In a tracked mower, a screw pushes the front idler's slider forward to tension the track. This part is the fixed abutment that the screw works in, inside the hollow beam above the track.

Datum: the slider's axis, y outward, z up.

- The beam's side walls have their inner faces at y = -91 and y = 25. Its roof's underside is at z = 41, with a 4 mm inside radius where roof and outer wall meet.
- A plastic skid passes directly below, its top at z = -32.
- The screw is M12 × 1.75 on the datum axis. It is turned from behind and locked by a thin nut on the rear face.
- The slider's guide tube, 30 × 40 mm outside, ends against the front face.
- Load: 3 kN along the screw, when the machine reverses at full pull.
- 600 a year, in mud and wet.

The screw's 3 kN must reach the beam's walls, and the thread must last. A plate that fills the beam's section does both: 116 mm wide, 73 mm high and 12 mm thick, in S235.

The thickness gives the M12 thread a full diameter of engagement without a welded nut. Even if the plate were held at its two ends alone, 3,000 × 116 / 4 = 87 N m over the 61 mm left beside the hole gives about 60 MPa.

It is laser-cut, tapped, welded into the beam and to the guide tube, then powder-coated with the thread masked. A 6 mm chamfer on the upper outer corner clears the beam's bend. The lower edge stops at z = -32, on the skid's top.

CAD program (CadQuery, mm):

```python
"""Jack plate."""

import cadquery as cq

TRACK_Y = 470
CARCASS = 12
TREAD_H = 14
RUN_Z = TREAD_H + CARCASS  # the path that the wheels roll on
FRONT_R = 85
FRONT_Z = RUN_Z + FRONT_R
WHEEL_HUB_W = 44
RING_T = 3
PLATE_Y, PLATE_T = 375, 4  # inner face of the side plates
PLATE_OUT = PLATE_Y + PLATE_T
BEAM_Y = TRACK_Y + WHEEL_HUB_W / 2 + RING_T  # inner face of the beam's wall
BEAM_Z = 152
WEB_LOW = 79
JACK_PLATE_T = 12


def beam_web():
    """What fills the beam's section; the origin is on the slider's axis, x points outward."""
    inner, outer, low, top = PLATE_OUT - TRACK_Y, BEAM_Y - TRACK_Y, WEB_LOW - FRONT_Z, BEAM_Z - FRONT_Z
    return cq.Workplane("XY").polyline([(inner, low), (outer, low), (outer, top - 6), (outer - 6, top), (inner, top)]).close()


plate = beam_web().moveTo(0, 0).circle(12 / 2).extrude(JACK_PLATE_T)

result = plate
```
